This round floor plate carries a scrubbing robot's upper body, 1,500 N, on 40 mm square posts welded beneath at (0,−230) and (±144.5,65) mm from its centre, x left, y back; 1,500 a year, in damp air. On top stand 30 mm uprights at (±195,−160), (±195,88); M6 screws at (±184,−88), (±184,52), (±48,−166±12), (±48,126±12); M5 at (245,±67), (232,−118±29), (238,130±29), (−250,−96±35), (−250,−6±37), (−205,160±39), (−115,225±32), (±22,−282.5); and an 80 mm fan at (45,227), M4 on a 71.5 mm square, whose air leaves in front. Through it pass 18 mm lift rods at (0,−166), (0,126), 46 mm scanners at (−169,−234), (188,219) with M5 screws 32 mm either side along the rim, a 44 mm exhaust neck at (−96,152) and 35 mm grommets at (±108,−164), (±44,−211), (96,152), while 4 mm hangers with 36 mm tabs hang at y=−20, inner faces x=±67, and the cover leaves a 324 mm radius.

Nearly everything here is a hole at a given place, so the plate is one laser-cut disc of S235, welded to its posts and powder coated. At 8 mm it gives the M4, M5 and M6 screws full threads in the plate itself, so nobody has to hold a nut underneath. Their holes are drilled 3.3, 4.2 and 5 mm and tapped, and the program draws them at these sizes: at the threads' nominal 4, 5 and 6 mm no metal would be left to tap.

Strength is ample. With 1,500 N midway between the front and rear posts, 295 mm apart, and only 300 mm of the width counted, the stress is 1,500 × 295/4 / (300 × 8²/6) = 35 MPa.

A radius of 320 mm leaves 4 mm to the cover. The hangers' tabs stand in slots against the inner sides, which sets their distance without measuring. The fan's air leaves through 13 radial slots of 10 × 38 mm near the front rim. Together they open about 4,760 mm², slightly more than the fan's own 76 mm hole, so they don't throttle it.

CAD program (CadQuery, mm):

```python
"""Chassis plate."""

import math
import cadquery as cq

SLIM_BACK = -299.5
CHASSIS_T = 8
CHASSIS_R = 320
TAP_DRILL = {4: 3.3, 5: 4.2, 6: 5}  # by thread; these holes are drilled and tapped
TAB_LONG = 36
TAB_PLAY = 0.3
LOOM_HOLES = [(108, -164), (-108, -164), (44, -211), (-44, -211), (96, 152)]
LOOM_D = 35
EXHAUST = (-96, 152)
FAN_AT = (45, 227)
FAN = 80
FAN_PITCH = 71.5
VENT, VENT_R, VENTS = (10, 38), 291, (22, 26, 30, 34, 38, 42, 46, 50, -21, -25, -48, -52, -56)  # the cooling air's outlets, by bearing
LIDARS = [(-169, -234), (188, 219)]
LINK = 110
LINK_T = 4
CARRIER_HALF = 60
LINK_GAP = 1.5  # a bush's flange and 0.5 of play
LINK_RISE = 20  # the raised links slope up from the hangers, so that they lie near level at work
LINK_REACH = math.sqrt(LINK ** 2 - LINK_RISE ** 2)
LINK_X = CARRIER_HALF + LINK_GAP
HANGER_X, HANGER_Y, HANGER_PITCH = LINK_X + LINK_T + LINK_GAP, -20, 28
TRUNNION_AHEAD = 24
LIFTS = {"deck": -1, "squeegee": 1}  # which way the links point from the hangers
BATTERY = ((0, -18), 340, 176, 255)
CHASSIS_UNITS = {"Pump": ((245, 0), 60, 120, 58), "Water valve": ((232, -118), 34, 44, 56), "Strainer": ((238, 130), 44, 44, 62),
                 "Contactor": ((-250, -96), 44, 56, 70), "Main fuse": ((-250, -6), 36, 60, 34), "Converter": ((-205, 160), 56, 64, 30),
                 "Charge diode": ((-115, 225), 40, 50, 22)}


def mirrored(spots):
    return [(side * x, *rest) for x, *rest in spots for side in (1, -1)]


def lift_y(name):
    """Where a lift's links pivot on the hanger and on the carrier, and where its actuator stands."""
    way = LIFTS[name]
    fixed = HANGER_Y + way * HANGER_PITCH / 2
    return fixed, fixed + way * LINK_REACH, fixed + way * (LINK_REACH + TRUNNION_AHEAD)


def ears(centre, length):
    return [(centre[0], centre[1] + way * (length / 2 + 7)) for way in (1, -1)]


def battery_bolts():
    (x, y), long, wide, high = BATTERY
    return mirrored([(long / 2 + 14, y - 70), (long / 2 + 14, y + 70)])


def tower_bolts():
    return [(x, lift_y(name)[2] + dy) for name in LIFTS for x, dy in mirrored([(48, -12), (48, 12)])]


def lidar_bolts(x, y):
    reach = 32 / math.hypot(x, y)
    return [(x - y * reach, y + x * reach), (x + y * reach, y - x * reach)]


CAMERA_BOLTS = mirrored([(22, SLIM_BACK + 17)])
FAN_BOLTS = mirrored([(FAN_PITCH / 2, FAN_PITCH / 2), (FAN_PITCH / 2, -FAN_PITCH / 2)])


def fan_bolts():
    return [(FAN_AT[0] + x, FAN_AT[1] + y) for x, y in FAN_BOLTS]


units = [spot for centre, wide, long, high in CHASSIS_UNITS.values() for spot in ears(centre, long)]

plate = (
    cq.Workplane("XY")
    .circle(CHASSIS_R)
    .extrude(CHASSIS_T)
    .faces(">Z")
    .workplane(origin=(0, 0, 0))
    .pushPoints(LOOM_HOLES)
    .hole(LOOM_D)
    .pushPoints([(0, lift_y(name)[2]) for name in LIFTS] + [EXHAUST])
    .hole(44)
    .pushPoints(LIDARS)
    .hole(47)
    # the hangers stand against the inner sides of their slots
    .pushPoints(mirrored([(HANGER_X + (CHASSIS_T + TAB_PLAY) / 2, HANGER_Y)]))
    .rect(CHASSIS_T + TAB_PLAY, TAB_LONG + TAB_PLAY)
    .cutThruAll()
    .pushPoints([FAN_AT])
    .hole(FAN - 4)
    .pushPoints(fan_bolts())
    .hole(TAP_DRILL[4])
    .pushPoints(battery_bolts() + tower_bolts())
    .hole(TAP_DRILL[6])
    .pushPoints(units + CAMERA_BOLTS + [spot for at in LIDARS for spot in lidar_bolts(*at)])
    .hole(TAP_DRILL[5])
)

vent = cq.Workplane("XY").box(*VENT, 3 * CHASSIS_T).edges("|Z").fillet(4).translate((0, -VENT_R, 0))
for bearing in VENTS:
    plate = plate.cut(vent.rotate((0, 0, 0), (0, 0, 1), bearing))

result = plate
```
